The arm is the cabinet-side body of a concealed hinge. It carries the door's links and is moved by two adjusting screws.

Datum: its rear pivot; x toward the door, z up.
- Four 2.4 mm rivets across it: (0, 0), (32.1, 1.2) for a spring, (39.5, -4.4) and (46.3, 4.2) for the links.
- Inside it: a carrier and link hubs 11.7 mm wide, and leaf springs 11.4 mm wide that press up with about 156 N ahead of their rivet.
- Depth screw at x 3.7: head 8 mm, with a 9.6 mm disc bearing from below at z 3.5.
- Side screw at x 24.7: M7 x 0.75, carrying 182 N along its axis; head 7.6 mm.
- Loads: about 530 N rearward at the lower link pivot, 470 N forward at the upper, and 90 N along the pivots.
- Room: 80 mm long, 18 mm wide over everything.
- 500,000 a year, visible, in kitchen damp.

All pivots run across the piece, so a downward channel carries them in two flanges. It is 14 mm wide, 14.4 mm over a low bulge on each flange, and 64.8 mm long, in 1 mm steel of S355 strength. At the most loaded rivet the flanges bear 530 / (2 x 2.4 x 1) = 110 MPa. A cold-forming grade is needed for the 0.5 mm inside bends.

The side screw would find only 1.3 turns of thread in flat sheet. A collar drawn 1.5 mm below the floor gives 2.5 mm, or 3.3 turns, of which 2.4 still engage with the arm tilted fully up. It is tapped last, because forming the recess round it would pull the thread out of round.

The recess sinks the floor level for both screws, while the web round it slopes by 2.4°. Its walls slope so that the sheet can be drawn. The depth screw turns in an 8.1 mm hole.

The flanges are shallow at the rear and deepen toward the door, to take in the lower link pivot; rounded ears carry the upper one. Three shallow grip fields mark the rear, where the fitter presses. There is also a window between the screws. Nickel plating finishes it.

CAD program (FreeCAD, mm):

```python
"""Arm. Here x runs from its rear end and z from the recess's floor; the brief's datum, the rear pivot, lies at x 16, z -4.5."""

import math
import FreeCAD as App
import Part
from FreeCAD import Vector


def polar(length, angle):
    return Vector(length * math.cos(math.radians(angle)), length * math.sin(math.radians(angle)), 0)


def bearing(way):
    return math.degrees(math.atan2(way.y, way.x))


def eye(before, centre, radius, after):
    """The corners that lead from one corner anticlockwise round a circle to the next."""
    p, q = Vector(*before[:2], 0) - centre, Vector(*after[:2], 0) - centre
    start = bearing(p) + math.degrees(math.acos(radius / p.Length))
    step = (bearing(q) - math.degrees(math.acos(radius / q.Length)) - start) % 360 / 2
    tips = [centre + polar(radius / math.cos(math.radians(step / 2)), start + k * step) for k in (0.5, 1.5)]
    return [before, *[(tip.x, tip.y, radius) for tip in tips], after]


def both_sides(half):
    """The corners of a half outline, with their mirror image across the x axis."""
    return [*half, *[(x, -y, *radius) for x, y, *radius in half[::-1]]]


SHEET, BEND_R = 1.0, 0.5
RIVET_HOLE = 2.5
REAR_RIVET, SPRING_RIVET = Vector(16, -4.5, 0), Vector(48.1, -3.3, 0)
INNER_RIVET, OUTER_RIVET = Vector(55.5, -8.9, 0), Vector(62.3, -0.3, 0)
ARM_RIVETS = [REAR_RIVET, SPRING_RIVET, INNER_RIVET, OUTER_RIVET]
HALF, WEB_SLOPE, WEB_REAR_Z = 7, 2.4, -0.2
BEND_END, WEB_END, NOSE_HALF, EAR_R = 59, 60, 4.6, 2.5
RECESS_X, RECESS_L, RECESS_W, RECESS_TAPER = 28.4, 35.8, 9.6, 20
GRIP_X, GRIP_PITCH, GRIP_L, GRIP_DEPTH = 5.1, 2.8, 2, 0.25
WINDOW = both_sides([(25.6, -3.4, 1), (34.4, -3.4, 1)])
DEPTH_X, SIDE_X = 19.7, 40.7
LOBE_END, LOBE_TOP, LOBE_OUT = 43.2, -9.5, 0.2
EAR_EDGE = eye((BEND_END, -11.2), OUTER_RIVET, EAR_R, (59.8, 0.5, 0.4))
ARM_EDGE = [(0, -7.7, 1.4), (38.3, -7.7, 1), (38.7, -12.6, 1.1), (LOBE_END, -12.4, 0.3), (LOBE_END, -11.9), *EAR_EDGE, (BEND_END, 0.5, 0.3)]
REAR_EDGE = [(0.6, 4), (0.6, 0), (0, -2.2, 3)]
WEB = App.Placement(Vector(0, 0, WEB_REAR_Z), App.Rotation(Vector(0, 1, 0), -WEB_SLOPE))
THREAD_D = 7
PITCH = 0.75
CORE_D = THREAD_D - PITCH
COLLAR_D, COLLAR_H = CORE_D + 2 * SHEET, 1.5  # drawn down from the arm's floor
DEPTH_HOLE = 8.1
CHEEK_HALF = 8.8


def outline(corners):
    """A face in the xy plane with corners (x, y) or (x, y, radius)."""
    points, path = [Vector(*c[:2], 0) for c in corners], []
    for k, (at, corner) in enumerate(zip(points, corners)):
        back, on = (points[k - 1] - at).normalize(), (points[(k + 1) % len(points)] - at).normalize()
        half_angle = back.getAngle(on) / 2
        radius = corner[2] if corner[2:] else 0
        reach = radius / math.tan(half_angle)
        middle = at + (back + on).normalize() * (radius / math.sin(half_angle) - radius)
        path.append((at + back * reach, middle, at + on * reach))
    last = path[-1][2]
    edges = []
    for start, middle, end in path:
        if (start - last).Length > 1e-5:
            edges.append(Part.LineSegment(last, start).toShape())
        if (end - start).Length > 1e-5:
            edges.append(Part.Arc(start, middle, end).toShape())
        last = end
    return Part.Face(Part.Wire(edges))


def tapered_pocket(x, top, length, width, radius, depth, taper):
    """A rounded rectangle centred at (x, 0) that narrows from its top downwards."""
    foot = radius - depth * math.tan(math.radians(taper))
    a, b = length / 2 - radius, width / 2 - radius
    low = top - depth

    def bar(points, way):
        return Part.Face(Part.makePolygon([*points, points[0]])).extrude(way)

    lengthwise = bar(
        [
            Vector(x - a, -b - radius, top),
            Vector(x - a, b + radius, top),
            Vector(x - a, b + foot, low),
            Vector(x - a, -b - foot, low),
        ],
        Vector(2 * a, 0, 0),
    )
    crosswise = bar(
        [
            Vector(x - a - radius, -b, top),
            Vector(x + a + radius, -b, top),
            Vector(x + a + foot, -b, low),
            Vector(x - a - foot, -b, low),
        ],
        Vector(0, 2 * b, 0),
    )
    up = Vector(0, 0, 1)
    corners = []
    for k, (i, j) in enumerate([(1, 1), (-1, 1), (-1, -1), (1, -1)]):
        at = Vector(x + i * a, j * b, low)
        corners.append(Part.makeCone(foot, radius, depth, at, up, 90).rotated(at, up, 90 * k))
    return lengthwise.multiFuse([crosswise, *corners]).removeSplitter()


def on_web(shape):
    """Moves a shape from the web's own frame to the arm's."""
    shape.Placement = WEB.multiply(shape.Placement)
    return shape


def across(corners, half):
    prism = outline(corners).extrude(Vector(0, 0, 2 * half))
    return prism.translated(Vector(0, 0, -half)).rotated(Vector(0, 0, 0), Vector(1, 0, 0), 90)


def flanges(corners, half, thickness=SHEET):
    return across(corners, half).cut(across(corners, half - thickness))


def cross_holes(points, diameter):
    return [
        Part.makeCylinder(diameter / 2, 2 * CHEEK_HALF, Vector(p.x, -CHEEK_HALF, p.y), Vector(0, 1, 0))
        for p in points
    ]


def arm_skin(depth):
    """All that lies under the arm's outer face (depth 0) or its inner face (depth SHEET)."""
    grow = depth / math.cos(math.radians(RECESS_TAPER))
    recess = on_web(
        tapered_pocket(RECESS_X, 0, RECESS_L + 2 * grow, RECESS_W + 1.9 * grow, 1.2 + grow, 3, RECESS_TAPER)
    ).common(Part.makeBox(70, 30, 10, Vector(0, -15, -depth)))
    half, bend = HALF - depth, BEND_R + SHEET - depth
    section = outline([(-half, -depth, bend), (half, -depth, bend), (half, -depth - 22), (-half, -depth - 22)])
    # the section's x, y and z become the web's y, z and x
    body = section.extrude(Vector(0, 0, 73)).rotated(Vector(0, 0, 0), Vector(1, 1, 1), 120)
    skin = on_web(body.translated(Vector(-4, 0, 0))).cut(recess)
    for x in (GRIP_X - GRIP_PITCH, GRIP_X, GRIP_X + GRIP_PITCH):
        grip = tapered_pocket(x, -depth, GRIP_L + 0.4 * depth, RECESS_W + 0.4 * depth, 0.6, GRIP_DEPTH, 30)
        skin = skin.cut(on_web(grip))
    end, top = LOBE_END - 0.3 - depth / 4, LOBE_TOP - depth / 4
    lobe = across([(37, -19), (end, -19), (end, top, 1.2), (37, top)], HALF - depth + LOBE_OUT)
    return skin.fuse(lobe).removeSplitter()


nose = both_sides([(2 * BEND_END - WEB_END, NOSE_HALF, 0.5), (WEB_END, NOSE_HALF, 0.5)])

arm = (
    arm_skin(0)
    .cut(arm_skin(SHEET))
    .common(across([*ARM_EDGE, (BEND_END, 4), *REAR_EDGE], HALF + 1))
    .cut(Part.makeBox(10, 2 * (HALF - SHEET), 10, Vector(BEND_END, SHEET - HALF, -5)))
    .fuse(flanges([*EAR_EDGE[:-1], EAR_EDGE[-1][:2]], HALF))
    .fuse(on_web(outline(nose).extrude(Vector(0, 0, -SHEET))))
    .fuse(Part.makeCylinder(COLLAR_D / 2, SHEET + COLLAR_H, Vector(SIDE_X, 0, -SHEET - COLLAR_H)))
    .removeSplitter()
)

arm = arm.cut(Part.makeCylinder(THREAD_D / 2, 10, Vector(SIDE_X, 0, -5)))
arm = arm.cut(Part.makeCylinder(DEPTH_HOLE / 2, SHEET, Vector(DEPTH_X, 0, -SHEET)))
arm = arm.cut(outline(WINDOW).extrude(Vector(0, 0, -SHEET)))
for hole in cross_holes(ARM_RIVETS, RIVET_HOLE):
    arm = arm.cut(hole)

result = arm.removeSplitter()
Part.show(result)
```
